- Sits on a bolt inside a thin-walled leg tube of a drone and keeps the bolt from crushing the tube.
- Datum: the bolt's axis, square to the tube's flanks.
- The tube is 10 mm wide over its flanks, with 1 mm walls and a 5 mm hole through both.
- An M3 bolt passes through. A flat 2 mm plate lies on each flank, under the bolt's head and under its nut.
- The plates must still sit tight on the tube, without rattle.
- Bolt pull: up to 1.5 kN.
- It is pushed in by hand from one side, before the plates go on.
- Dry outdoor use, with landing shocks.
- Number needed: 80 a year.

The length settles everything. A sleeve as long as the tube is wide would leave the plates loose on a slightly narrow tube; one much too short would let the walls cave in. I make it 9.8 mm, so the bolt nips the 10 mm tube by 0.2 mm and then bears on the sleeve.

It is turned from 6061-T6 bar. The outside is 4.9 mm, an easy push into the 5 mm holes, and the bore is 3.4 mm for the M3 bolt. That leaves a 0.75 mm wall. One end has a 0.3 mm chamfer, to find the second hole across the tube. Only 5.4 mm² bears there, and 1.5 kN puts 276 MPa on it, right at the yield of about 275, so the bolt may not be pulled harder.

The model, in FreeCAD:

```python
"""Crush sleeve."""

import FreeCAD as App
import Part
from FreeCAD import Vector

M3_CLEAR = 3.4
LEG_W = 10
SPACER_EDGE = 0.3
CRUSH_D = 4.9
NIP = 0.2
CRUSH_L = LEG_W - NIP


def spigot(top):
    """The end of a crush sleeve, with its lead-in."""
    return [(CRUSH_D / 2 - SPACER_EDGE, top), (CRUSH_D / 2, top - SPACER_EDGE)]


profile = [(M3_CLEAR / 2, 0), (M3_CLEAR / 2, CRUSH_L), *spigot(CRUSH_L), (CRUSH_D / 2, 0)]

points = [Vector(x, 0, z) for x, z in profile]
face = Part.Face(Part.makePolygon(points + points[:1]))
body = face.revolve(Vector(0, 0, 0), Vector(0, 0, 1), 360)

result = body
Part.show(result)
```
